We need the rotating brush that flicks dirt from skirting boards into the robot's path. It carries bought nylon bristle tufts.

Datum: its shaft's axis, at floor level.

- Shaft: 5 mm square, from z 15.2 down to z 9, with a cored hole for a 2.9 mm screw from below (head 5.5 mm wide, 2.4 mm high).
- Above it: the robot's flat underside at z 10, with a round well 36 mm wide about the shaft.
- Bristles: must lie on the floor out to radius 76 and start sweeping by radius 45.

It turns at 160 rpm with 0.03 N m, and stalls at 0.1 N m when a cable or rug fringe catches an arm. Hair winds round it. Owners replace it with a screwdriver. 60,000 a year, spares extra.

Arms that snag and spring back want a tough plastic, so hub and arms are one moulding in PA6.

Three arms, 3 mm thick, leave the hub at z 7.8 and pass 0.7 mm under the robot. From radius 25.5 they slope down by 25°. Each holds its tuft in a 1.6 mm hole, 6 mm deep, drilled along that slope. The bristles leave at z 4.3, so they meet the floor 4.3/tan 25° = 9 mm farther out, at radius 42, and lie flat from there.

An arm 6 mm wide at its root and 4 mm at its tip takes the stall load, 0.1 N m/33 mm = 3 N, at about 4 MPa.

The hub has a 5.15 mm square socket for the shaft. The screw head sinks 2.4 mm into its underside, where it cannot catch fringe. A ring-shaped hollow from above keeps the walls of the hub thin.

The part in CadQuery (millimetres):

```python
"""Side brush."""

import math
import cadquery as cq

DRAFT = 0.6
CLEAR = 3.2
BRUSH_ARM_R = 33


def polar(r, angle, centre=(0, 0)):
    return centre[0] + r * math.cos(math.radians(angle)), centre[1] + r * math.sin(math.radians(angle))


def tan(angle):
    return math.tan(math.radians(angle))


def turned(*profile):
    """Revolves a profile of (radius, z) corners about an upright axis."""
    return cq.Workplane("XZ").polyline(profile).close().revolve(360, (0, 0, 0), (0, 1, 0))


BRUSH_SQUARE, BRUSH_HUB_Z, BRUSH_ARM_Z, BRUSH_ARM_T, BRUSH_KNEE_R, BRUSH_DROOP = 5, (5, 15), 7.8, 3, 25.5, 25
TUFT_D, TUFT_SEAT = 1.6, 6
BRUSH_TIP = (BRUSH_ARM_R, BRUSH_ARM_Z - (BRUSH_ARM_R - BRUSH_KNEE_R) * tan(BRUSH_DROOP))


def brush_arm_plan():
    return cq.Workplane("XY").polyline([(9, -3), (BRUSH_ARM_R + 1, -2), (BRUSH_ARM_R + 1, 2), (9, 3)]).close()


def tuft_plane():
    """The end of an arm; its z runs out along the tuft, sloping down."""
    out, down = polar(1, BRUSH_DROOP)
    return cq.Plane(origin=(BRUSH_TIP[0], 0, BRUSH_TIP[1]), xDir=(0, 1, 0), normal=(out, 0, -down))


def make_side_brush():
    (low, high), half = BRUSH_HUB_Z, BRUSH_ARM_T / 2

    def edge(s):
        return [
            (8, BRUSH_ARM_Z + s * half),
            (BRUSH_KNEE_R + s * half * tan(BRUSH_DROOP / 2), BRUSH_ARM_Z + s * half),
            polar(s * half, 90 - BRUSH_DROOP, BRUSH_TIP),
        ]

    arm = (
        cq.Workplane("XZ")
        .polyline(edge(1) + edge(-1)[::-1])
        .close()
        .extrude(4, both=True)
        .intersect(brush_arm_plan().extrude(high))
        .cut(cq.Workplane(tuft_plane()).workplane(offset=-TUFT_SEAT).circle(TUFT_D / 2).extrude(TUFT_SEAT + 1))
    )

    hub = turned((0, low), (7, low), (13, low + 1.5), (12.5, low + 4.5), (9.6, high), (0, high))
    for k in range(3):
        hub = hub.union(arm.rotate((0, 0, 0), (0, 0, 1), 120 * k))

    square = (
        cq.Workplane("XY", origin=(0, 0, high))
        .workplane(invert=True)
        .rect(BRUSH_SQUARE + 0.15, BRUSH_SQUARE + 0.15)
        .extrude(high - (low + 4), taper=DRAFT)
    )
    bottom = cq.Workplane("XY").workplane(offset=low)
    return (
        hub.cut(turned((5.2, high), (8.6, high), (8.5, low + 2.6), (5.3, low + 2.6)))
        .cut(square)
        .cut(bottom.circle(6.2 / 2).extrude(2.4))
        .cut(bottom.circle(CLEAR / 2).extrude(high - low))
    )


result = make_side_brush()
```
